A cable socket has to stand off the side of a robot tool changer, facing outward. Sizes are from the midpoint between two fixing screws on a flat seat.

- Seat: M3 threads 10.5 mm to either side, 5.6 mm deep. The seat ends 3.5 mm above the screws and 6.5 mm below them.
- Socket: centre 19 mm below the screws, flange 15 mm out from the seat. Its rear, 36.4 × 12 mm, passes back through the support. Two M3 studs, 46.8 mm apart, fix it.
- A round flange of the changer reaches 10 mm out from the seat, starting 27 mm below the screws. It must stay clear.
- Wires reach the socket from behind and below the seat.
- The plug is pushed and pulled by hand with up to 50 N.
- Indoor use; 300 a year, no press tools.

The socket hangs 19 mm below its screws, so pulling the plug bends the support: 50 × 19 = 950 N mm. Across the two screw holes, 23.2 mm of 2 mm sheet remain, and the stress there is 950 / 15.5 = 61 MPa. The weakest spot is the 3.3 mm of sheet left above the window for the socket's rear. Half the pull, 25 N at each stud, bends it with 25 × 8.4 = 210 N mm and twists it with 25 × 8.15 = 204 N mm. That makes 95 MPa of bending and 65 MPa of shear, together √(95² + 3 × 65²) = 147 MPa. Structural steel S355MC yields at 355 MPa and carries that with little flex. It is the cold-forming grade, which takes the inner bend radius of 1.6 mm; plain S355 may crack there.

Without press tools, the blank is laser-cut, bent twice and nickel plated. The two bends make a step: a strip 30 mm wide on the seat, a short shelf leading outward, and a panel whose outer face is 14 mm out. Two 0.5 mm washers bring the socket to 15 mm. The panel's back stays 2 mm clear of the round flange.

The panel is 55 mm wide for the studs and narrows to 40 mm at its foot. A window of 38 × 13 mm passes the socket's rear. The stud holes are tapped M3, so no nuts have to be held behind the panel among the wires.

CAD program (CadQuery, mm):

```python
"""Bracket. The origin lies on the seating face, midway between the two screws."""

import cadquery as cq

CLEARANCE = {2.5: 2.9, 3: 3.4, 4: 4.5}
BRACKET_FLAT = 25
SHEET, BEND_R = 2, 1.6
BRACKET_W, BRACKET_TOP, BRACKET_CORNER = 30, 61.5, 3
BRACKET_SCREW_Y, BRACKET_SCREW_Z = 10.5, 58
SHELF_Z, PANEL_X = 52.6, 39
PANEL_W, PANEL_TOP, EAR_BOTTOM = 55, 48.8, 33.5
PANEL_BOTTOM, PANEL_FOOT_W = 30, 40
CONNECTOR_Z = 39
FIXING = 46.8
NOSE_W = 36.4
NOSE_H = 12
CUTOUT_W, CUTOUT_H = NOSE_W + 1.6, NOSE_H + 1


def panel_plate():
    """The connector's panel without its holes, hanging from the middle of its top edge."""
    half = [(PANEL_FOOT_W / 2, PANEL_BOTTOM - PANEL_TOP), (PANEL_W / 2, EAR_BOTTOM - PANEL_TOP), (PANEL_W / 2, 0)]
    outline = half + [(-y, z) for y, z in reversed(half)]
    return cq.Workplane("YZ").polyline(outline).close().extrude(SHEET).edges("|X").fillet(BRACKET_CORNER)


panel, shelf = PANEL_X - BRACKET_FLAT, SHELF_Z - BRACKET_SCREW_Z
top, foot = BRACKET_TOP - BRACKET_SCREW_Z, PANEL_TOP - BRACKET_SCREW_Z
outer_r = BEND_R + SHEET

step = (
    cq.Workplane("XZ")
    .moveTo(0, top)
    .lineTo(0, shelf - SHEET + outer_r)
    .tangentArcPoint((outer_r, shelf - SHEET), relative=False)
    .lineTo(panel - SHEET - BEND_R, shelf - SHEET)
    .tangentArcPoint((panel - SHEET, shelf - SHEET - BEND_R), relative=False)
    .lineTo(panel - SHEET, foot)
    .lineTo(panel, foot)
    .lineTo(panel, shelf - outer_r)
    .tangentArcPoint((panel - outer_r, shelf), relative=False)
    .lineTo(SHEET + BEND_R, shelf)
    .tangentArcPoint((SHEET, shelf + BEND_R), relative=False)
    .lineTo(SHEET, top)
    .close()
    .extrude(BRACKET_W / 2, both=True)
    .faces(">Z")
    .edges("|X")
    .fillet(BRACKET_CORNER)
)

connector = cq.Workplane("YZ", origin=(panel - SHEET, 0, CONNECTOR_Z - BRACKET_SCREW_Z))
cutout = connector.rect(CUTOUT_W, CUTOUT_H).extrude(SHEET).edges("|X").fillet(BEND_R)
fixings = (
    cq.Workplane("YZ", origin=(panel - SHEET, 0, CONNECTOR_Z - BRACKET_SCREW_Z))
    .rarray(FIXING, 1, 2, 1)
    .circle(3 / 2)
    .extrude(SHEET)
)

bracket = (
    step.union(panel_plate().translate((panel - SHEET, 0, foot)))
    .cut(cutout)
    .cut(fixings)
    .copyWorkplane(cq.Workplane("YZ", origin=(SHEET, 0, 0)))
    .pushPoints([(side * BRACKET_SCREW_Y, 0) for side in (-1, 1)])
    .hole(CLEARANCE[3], SHEET)
)

result = bracket
```
